A toy robot's arm is turned by hand and must stay where it is left. Your part is the inner half of its ball-shaped shoulder, the half that joins the arm to the torso. It fits left and right: 200,000 a year.

Along the shoulder axis, outward from the torso's face:
- The torso's wall is 2.5 mm thick with a 9.2 mm bore. It is split through the axis and closes round your part. An O-ring, 9 x 1.5 mm, goes behind the wall and should be squeezed by 0.3 mm.
- The arm's flat root starts at 3.3 and is 12 mm wide, coming from below. From about 12 mm below the axis the arm is thicker and starts at 1.6.
- A strut on the arm's front comes up into the ball too. It starts at about 6.2 and ends some 9.7 mm below the axis, 6 to 10 mm ahead of it. Left and right, it meets opposite sides of your part.
- The outer half of the ball, 28.2 mm across, meets yours at 8.1. Its screw post, 4.6 mm thick, comes in to 1.9. The 2.3 x 8 screw is driven from the torso side.

A 70 N sideways pull on the forearm, 40.3 mm below the axis and up to 32 mm ahead of it, must not break it.

At its worst the pull acts 51.5 mm from the axis. That gives 70 x 51.5 = 3.6 N·m at the torso's bore, and that sets the neck. It fills the bore at 9 mm and is hollow, because the screw's head must pass. Its section modulus is 65 mm³, so it would see 55 MPa if it worked alone. ABS yields near 45. A 12 mm collar against the torso's face takes part of the moment; whether that is enough needs a test.

Behind the wall, a flange 13 mm across and 2.2 thick leaves a 1.2 mm gap for the 1.5 mm O-ring. Squeezed there, the ring gives steady friction and draws the collar against the torso.

The screw's head pulls on a 2 mm floor, and a socket beyond it centres the outer half's post. A boss and two ribs bear on the arm's root. The ball has 1.5 mm walls. It is moulded in ABS; two slides form the groove between flange and collar.

The part in build123d (millimetres):

```python
"""Shoulder base. x runs outward along the shoulder axis from the robot's middle, so the torso's face is at x = 33.9 (RING_X); z is up."""

import math
from build123d import *

X = Vector(1, 0, 0)
Z = Vector(0, 0, 1)
WALL = 1.5
BOSS_DRAFT = math.tan(math.radians(0.6))
CLEAR_D = 2.5
POST_D = 4.6
WELL_BORE = 4.8
RING_X = 33.9
BALL_X, BALL_R = (34.2, 42, 51.5), 14.1  # inner face, joint, tip
JOURNAL_D, FLANGE_D, RING_CORD, RING_SQUEEZE = 9, 13, 1.5, 0.3  # an O-ring behind the torso's wall gives the friction
SHOULDER_WALL, FLANGE_T, SHOULDER_SEAT = 2.5, 2.2, (33.6, 35.6)  # the torso's wall at the journal; the floor under the shoulder's screw
FLANGE_X = RING_X - SHOULDER_WALL - RING_CORD + RING_SQUEEZE
ROOT_X = (37.2, 46.5)


def cut(*tools):
    add(list(tools), mode=Mode.SUBTRACT)


def block(x, y, z):
    """A box between two values along each axis."""
    (x0, x1), (y0, y1), (z0, z1) = sorted(x), sorted(y), sorted(z)
    return Solid.make_box(x1 - x0, y1 - y0, z1 - z0, Plane((x0, y0, z0)))


def rod(a, b, d, d_end=None):
    """A cylinder or cone from a to b."""
    a, b = Vector(a), Vector(b)
    plane = Plane(a, z_dir=b - a)
    return Solid.make_cylinder(d / 2, (b - a).length, plane) if d_end in (None, d) else Solid.make_cone(d / 2, d_end / 2, (b - a).length, plane)


def turned(profile, origin, axis, seam=None):
    """The profile (radius, height) revolved about the axis through origin."""
    plane = Plane(origin, x_dir=seam, z_dir=axis)
    return Solid.revolve(Face(Wire.make_polygon([plane.from_local_coords((r, 0, h)) for r, h in profile])), 360, Axis(origin, axis))


def narrowed(outline, by):
    """An outline with every side moved inward."""
    points = [Vector(p) for p in outline]
    sides = list(zip(points, points[1:] + points[:1]))
    turn = math.copysign(1, sum(a.cross(b).Z for a, b in sides))
    inward = [Z.cross(b - a).normalized() * turn for a, b in sides]
    return [tuple(p + (m + n) * (by / (1 + m.dot(n))))[:2] for p, m, n in zip(points, inward[-1:] + inward, inward)]


def prism(view, outline, start, end, draft=0.0):
    """An outline in the "front", "side" or "top" view, extruded from start to end; draft narrows it on the way."""
    place = {"front": lambda p, t: (p[0], t, p[1]), "side": lambda p, t: (t, *p), "top": lambda p, t: (*p, t)}[view]
    near, far = [place(p, start) for p in outline], [place(p, end) for p in narrowed(outline, abs(end - start) * draft)]
    sides = [[near[k - 1], near[k], far[k], far[k - 1]] for k in range(len(near))]
    return Solid(Shell([Face(Wire.make_polygon(face)) for face in (near, far, *sides)])).fix()


def box2(a, b):
    return [(a[0], b[0]), (a[1], b[0]), (a[1], b[1]), (a[0], b[1])]


def fused(solids):
    return solids[0].fuse(*solids[1:]) if len(solids) > 1 else solids[0]


def root_seat(face, wall):
    """A boss and two ribs from the ball's wall up to a side of the arm's root."""
    ribs = [prism("side", box2((s * 2.1, s * 3.4), (-8.4, 5)), face, wall, -BOSS_DRAFT) for s in (1, -1)]
    return fused([rod((face, 0, 0), (wall, 0, 0), 7.6, 7.7), *ribs]) & ball_body(WALL / 2)


def ball_body(inset=0.0):
    x0, x1, x2 = BALL_X
    r = BALL_R - inset
    with BuildPart() as body:
        with BuildSketch():
            with BuildLine():
                Polyline((x1, r), (x0 + 1.2 + inset, r - 0.3), (x0 + 0.3 + inset, r - 1.1), (x0 - 0.15 + inset, 0), (x2 - inset, 0))
                Bezier((x2 - inset, 0), (x2 - inset, 0.56 * r), (x1 + 0.6 * (x2 - inset - x1), r - 0.15), (x1, r))
            make_face()
        revolve(axis=Axis.X)
    return body.part.rotate(Axis.X, -90)


def ball_notches():
    """Where the upper arm and its strut leave the ball."""
    return [prism("side", box2((-6.4, 6.4), (-16, -8.9)), 35.4, 53), prism("side", box2((-6.4, 6.4), (-16, -11)), 33, 36), prism("side", box2((-12, 12), (-16, -7.4)), 39.4, 46)]


def ball_seam():
    """A line 0.25 deep and 0.5 wide across the ball, about 8 above the axis."""
    return block((BALL_X[0] - 1, 60), (-20, 20), (7.7, 8.2)) - ball_body(0.25)


x0, x1, _ = BALL_X
neck, back = JOURNAL_D / 2, FLANGE_X - FLANGE_T
with BuildPart() as base:
    add(ball_body())
    cut(ball_body(WALL), block((x1, 60), (-20, 20), (-20, 20)))
    # Journal and flange that the torso's halves grip, and the seat of the arm
    add(turned([(0, back), (FLANGE_D / 2 - 0.4, back), (FLANGE_D / 2, back + 0.4), (FLANGE_D / 2, FLANGE_X - 0.03), (neck, FLANGE_X), (neck, RING_X + 0.01), (neck + 1.5, RING_X + 0.04), (neck + 1.5, x0 + 0.4), (0, x0 + 0.4)], (0, 0, 0), X))
    add(root_seat(ROOT_X[0] - 0.02, x0))
    cut(rod((back - 0.5, 0, 0), (SHOULDER_SEAT[0], 0, 0), WELL_BORE + 0.2, WELL_BORE), rod((SHOULDER_SEAT[1], 0, 0), (x1, 0, 0), POST_D + 0.16), rod((back, 0, 0), (x1, 0, 0), CLEAR_D))
    cut(*ball_notches(), ball_seam())

result = base.part
```
